Two horizontal members, 1,194 mm apart between centres, close the front of a steel cabinet below and above a pair of doors and hold the doors' pivot bushes. Measure from the cabinet's middle (x) and forward from the front face of its corner posts (y); the posts stand at x = 878.5 to 918.5 on both sides, and a frame rail joins them behind the lower member. The doors' outer face lies at y = 115 up to x = 570, bends there with a 150 mm radius, and falls straight to the doors' ends at x = 868. From x = 875 corner skins carry on the same line to y = 30 at x = 950, and there reach back to y = -10 beside the posts. The bushes press into 12 mm seats at x = ±853, y = 40.4. The heavier door weighs 230 N, with its centre 600 mm from the pivot. Outdoor use; 400 a year.

This piece ties posts, corner skins and pivots together, so its outline matters more than its bulk. A flat plate of 3 mm S235 does it: laser-cut to the doors' outline, with 150 mm radii at the two bends, and welded to the posts and, below, to the rail.

Small ears pass the posts at both ends and reach back to y = -10, so that the corner skins stand on the plate along their whole edge.

The bush holes are reamed to 12 mm after cutting, for the press fit. They lie 11 mm behind the front edge, which leaves 5 mm of steel in front of each.

An open door pulls sideways with 230 x 600 / 1,194 = 116 N, or 116 / (12 x 3) = 3.2 MPa in the seat. Its weight bends the lower plate about the rail: 230 x 40.4 = 9,300 N mm. Spread over 81 mm of width, that is 77 MPa. One shape serves below and above.

The part in FreeCAD (millimetres):

```python
"""Sill. Under and over the front doors; it carries their bushes.

The origin is the cabinet's middle, at the plate's underside. Forward is -y, and the posts' front face lies at y = -700.
"""

import FreeCAD as App
import Part
from FreeCAD import Vector

HALF_W = 950
HALF_D = 730
NOSE_X = 570
NOSE_Y = 815
WALL_X, RETURN_Y = 920, 690
SKIN = 1.5
SILL_T = 3
BEND_R = 2
SEAM_GAP = 0.5
DOOR_X = 868
DOOR_SPLIT = 320
DOOR_GAP = 4
DOOR_R = 150
PIVOT_ALONG, PIVOT_IN = 13, 11
BUSH_D = 12
TUBE = 40
FRAME_X = WALL_X - SKIN - TUBE / 2
FRONT_Y = -680
Z = Vector(0, 0, 1)


def level(points, z):
    return [Vector(x, y, z) for x, y in points]


def inset(line, t):
    """The open line, moved by t to its left."""
    points = level(line, 0)
    normals = [Z.cross(b - a).normalize() for a, b in zip(points, points[1:])]
    return [p + (m + n) * (t / (1 + m.dot(n))) for p, m, n in zip(points, normals[:1] + normals, normals + normals[-1:])]


def upright_edges(shape, x):
    """The edges along z at x and -x."""
    return [e for e in shape.Edges if e.BoundBox.ZLength > SILL_T / 2 and abs(abs(e.CenterOfMass.x) - x) < 0.01]


def nose_y(x):
    return -NOSE_Y + max(abs(x) - NOSE_X, 0) * (NOSE_Y - HALF_D) / (HALF_W - NOSE_X)


def nose_line(x):
    return [(-x, nose_y(x)), (-NOSE_X, -NOSE_Y), (NOSE_X, -NOSE_Y), (x, nose_y(x))]


OUTER_X = FRAME_X + TUBE / 2
SETBACK = BEND_R + SKIN
DOORS = {
    "left": (nose_line(DOOR_X)[:2] + [(DOOR_SPLIT - DOOR_GAP / 2, -NOSE_Y)], 0),
    "right": ([(DOOR_SPLIT + DOOR_GAP / 2, -NOSE_Y)] + nose_line(DOOR_X)[2:], -1),
}


def pivot(door):
    face, end = DOORS[door]
    line = inset(face, PIVOT_IN)
    point = line[end] + (line[1 if end == 0 else -2] - line[end]).normalize() * PIVOT_ALONG
    return point.x, point.y


back = FRONT_Y - TUBE / 2
right = [(HALF_W, -RETURN_Y), (OUTER_X + SEAM_GAP, -RETURN_Y), (OUTER_X + SEAM_GAP, back)]
points = level(nose_line(HALF_W) + right + [(-x, y) for x, y in right[::-1]], 0)
sill = Part.Face(Part.makePolygon(points + points[:1])).extrude(Z * SILL_T)
sill = sill.makeFillet(DOOR_R, upright_edges(sill, NOSE_X))
sill = sill.makeFillet(SETBACK, upright_edges(sill, HALF_W))
for start in level([pivot("left"), pivot("right")], 0):
    sill = sill.cut(Part.makeCylinder(BUSH_D / 2, SILL_T, start))

result = sill
Part.show(result)
```
